A motor enclosure is welded from 2 mm steel sheet. Its rear mouth, 267 mm wide and 216 mm high outside, needs an edge to which a removable, gasketed lid can be fastened again and again. Flood coolant hits the lid.

With the origin at the mouth's centre, x across and y up, the motor goes in and out through this mouth on its mounting plate. The plate covers x = −96.3 to 119.5 and y = −95.7 to −15.7, and must pass straight through. Belt and pulleys are serviced through the same mouth and stay within the plate's outline. The sheet edges end in one plane, and this part sits on them, flush with the outside. The enclosure is powder coated after welding. 300 a year are needed.

Two-millimetre sheet holds fewer than three turns of an M4 thread, too little for a lid that is often removed. A 4 mm frame of DC01 gives nearly six. It is laser-cut in one piece, so its face has no joints under the gasket, and welded onto the sheet edges.

The rim is 12 mm wide at the sides and 11 mm at the top and bottom, and leaves an opening of 243 × 194 mm. The motor plate has 2 mm to spare at the side and 1.3 mm at the bottom. A bottom rim of 12 mm would leave it only 0.3 mm. That is too little: the coating takes about 0.1 mm, and a welded sheet box easily strays by 0.5 mm, so the plate could catch on the rim. With 11 mm, 0.7 mm is left after both, and there is still 2 mm of steel between the threads and the opening. The top rim needs no such room, but is made the same, so that the frame fits either way up.

The gasket needs the same opening, or it would stand 1 mm into the plate's way. Its designer is asked to make its top and bottom rims 11 mm wide instead of 12.

Ten M4 threads lie 7 mm from the outside, which leaves gasket on both sides of each screw. They are at most 127 mm apart on the long sides and 68 mm on the short ones. They are drilled and tapped after welding, so that heat cannot shift them, and masked while the enclosure is coated.

The model, in OpenSCAD:

```openscad
// Belt frame.

$fn = 96;

INNER = 282;
JOINT_Z = 117;
TOP_Z = 333;
FRAME_T = 4;
RIM = 12;
LONG_RIM = 11;  // top and bottom: the motor plate clears it by 1.3
BOX_END = -550;

BELT_LID_HOLES = [
    for (x = [-126.5, 0, 126.5], y = [-101, 101]) [x, y],
    for (x = [-126.5, 126.5], y = [-34, 34]) [x, y]
];

BELT_LID = [-INNER - 1 - BOX_END, TOP_Z - JOINT_Z];

module rounded(size, r) {
    offset(r = r)
        square([size[0] - 2 * r, size[1] - 2 * r], center = true);
}

module frame_of(size, r) {
    difference() {
        rounded(size, r);
        square([size[0] - 2 * RIM, size[1] - 2 * LONG_RIM], center = true);
    }
}

// A flat piece on z = 0, with holes of diameter d at places.
module plate(thickness, d, places) {
    linear_extrude(height = thickness)
        difference() {
            children();
            for (p = places)
                translate(p)
                    circle(d = d);
        }
}

plate(FRAME_T, 4, BELT_LID_HOLES)
    frame_of(BELT_LID, 2);
```
